A hinged steel door carries a heavy leg orthosis that sticks out about 1 m from it. Two level beams, each 30 mm thick and 50 mm high with their centres 625 mm apart, join two upright posts that leave 329 mm between them. If a patient's whole weight rests on the orthosis, the door is twisted about its level axis with 1.4 kN·m. The piece wanted here closes one face of the door, stiffens it against that twist and keeps hands out; both faces need one, so 120 a year. Staff push the door by hand and wipe it down.

Two beams alone resist twist only by bending. With a sheet on each face, welded all round to beams and posts, they become a closed box, and the twist turns into shear in the sheets: 1.4 kN·m / (2 x 661 x 31.5 x 1.52 mm) = 22 MPa. A sheet of this size and thickness buckles in shear at about 26 MPa, so 1.52 mm S355 is enough, but with little to spare, and it welds to the beams without mixing materials.

The panel is 661 mm high. The beams measure 675 mm over their outer edges, so 7 mm of beam is left above and below as a ledge for the weld. It is 327 mm wide, 1 mm short of each post, which leaves 2 mm in all for the spread of a welded frame.

A weld can bridge that gap, so the panel's upright edges are welded to the posts. A gap of 3 mm is too wide to weld in so thin a sheet, and a panel held by the beams only leaves the box open at both ends. There the beams carry the whole twist: 1.4 kN·m / 625 mm = 2.24 kN sideways on each, which bends it with 2.24 kN x 329 mm / 2 = 370 N·m, or about 80 MPa in a tube with 4 mm walls. Such a door holds, but its panels stiffen it far less than a closed box does.

A bead between a beam's outer face and the post would hold the panel off the beam. The designer of the door's frame is therefore asked to weld the beams to the posts above and below only; the weld on the panel's edge closes the seam at the side. In the closed box each beam passes on 1.4 kN·m / (2 x 661 mm) = 1.06 kN sideways, which is 10 MPa in two welds 18 mm long with a 3 mm throat.

It is a plain laser-cut rectangle with 3 mm corners. Welds cover all its edges in the end, but hands lift it into place first, so the edges get a 0.3 mm chamfer. There are no folds or holes, and either side can face out.

The part in FreeCAD (millimetres):

```python
"""Door panel."""

import FreeCAD as App
import Part
from FreeCAD import Vector

SKIN = 1.52
EDGE_BREAK = 0.3  # on cut edges that a hand meets, where the piece is too large to tumble; edge=0 gives a sheet piece as the laser leaves it
COLUMN_AT = (625, 553)
COLUMN_TURN = -45
COLUMN_D = 210
HINGE_AT = (235, COLUMN_D)
HINGE_POST = 50
DOOR_Z = (715, 1340)
ELBOW_Y = 162
UPRIGHT_X = 1005


def break_edges(sheet, thick, size):
    """Chamfers the outline of the sheet, on both its faces."""
    if not size:
        return sheet
    return sheet.makeChamfer(size, [e for e in sheet.Edges if abs(abs(e.CenterOfMass.y) - thick / 2) < 0.01])


COLUMN = App.Placement(Vector(*COLUMN_AT, 0), App.Rotation(Vector(0, 0, 1), COLUMN_TURN))
HINGE = COLUMN.multVec(Vector(*HINGE_AT, 0))
ELBOW = Vector(UPRIGHT_X, ELBOW_Y, 0)
DOOR = ELBOW - HINGE
edge = EDGE_BREAK

x0, x1 = HINGE_POST / 2 + 1, DOOR.Length - HINGE_POST / 2 - 1  # the weld to each post bridges the gap
p = Part.makeBox(x1 - x0, SKIN, DOOR_Z[1] - DOOR_Z[0] + 36, Vector(x0, -SKIN / 2, DOOR_Z[0] - 18))
p = p.makeFillet(3, [e for e in p.Edges if abs(e.CenterOfMass.y) < 0.01])
p = break_edges(p, SKIN, edge)

result = p
Part.show(result)
```
